Under each motor of a spraying drone is a round housing, open at the bottom. Please design what closes it. The same piece carries the speed controller inside and the nozzle's rod outside.

Measure from the rotor's axis, with x pointing away from the aircraft. The housing is 88 mm across. Its cavity has a radius of 41 mm and ends in a flat wall at x = -29. Four M3 threads lie on a 78 mm circle, at 45° to x. A lamp occupies the underside from x = -33.5 inward. The controller, 56 × 38 mm and centred at x = 7, lies flat on this piece and gives off its heat through it. It has four M3 threads on a 26 mm circle, also at 45°. An arm of it, 8.2 mm wide and centred at x = -4, also lies on this piece and carries the motor's socket out to y = 38. The rod's flange, 34 mm across, shares those screws from below. Rod and nozzle weigh under 0.1 kg and reach 170 mm down.

Water that gets in must get out again. 1,600 a year.

Heat has to leave the controller through this piece, and it hangs in pesticide mist, so a flat aluminium sheet suits better than plastic. 5052 resists corrosion well. Laser cutting needs no tool, and all edges and holes come from one pass. It is anodised all over.

At 2 mm the sheet is stiff enough for the light rod, because the flange and the controller clamp it from both sides over the middle. The outline follows the 88 mm housing and is cut straight at x = -33. That overlaps the cavity's end wall by 4 mm and clears the lamp by 0.5 mm.

All eight screw holes are 3.4 mm, so the housing and controller threads need not line up exactly. Two 4 mm drains sit at y = ±38.5, close to the cavity's wall and outside the controller's 38 mm width. With one on each side, the pod drains whichever way it tilts about the arm. At x = 0 the motor's socket would cover nearly a fifth of the drain at y = 38.5. Both drains therefore sit at x = 3, which clears the socket by 0.9 mm and keeps them inside the cavity's wall.

The part in CadQuery (millimetres):

```python
"""Pod cover."""

import math
import cadquery as cq

M3_CLEAR = 3.4
POD_D = 88
COVER_X = -33
COVER_T = 2
COVER_PCD = 78
DRAINS, DRAIN_D = [(3, y) for y in (-38.5, 38.5)], 4  # beside the motor's socket
MOUNT_PCD = 26


def polar(radius, degrees):
    return radius * math.cos(math.radians(degrees)), radius * math.sin(math.radians(degrees))


def bolt_circle(diameter):
    return [polar(diameter / 2, angle) for angle in (45, 135, 225, 315)]


chord_y = math.sqrt((POD_D / 2) ** 2 - COVER_X**2)

result = (
    cq.Workplane("XY")
    .moveTo(COVER_X, -chord_y)
    .threePointArc((POD_D / 2, 0), (COVER_X, chord_y))
    .close()
    .extrude(COVER_T)
    .pushPoints(bolt_circle(COVER_PCD) + bolt_circle(MOUNT_PCD))
    .circle(M3_CLEAR / 2)
    .cutThruAll()
    .pushPoints(DRAINS)
    .circle(DRAIN_D / 2)
    .cutThruAll()
)
```
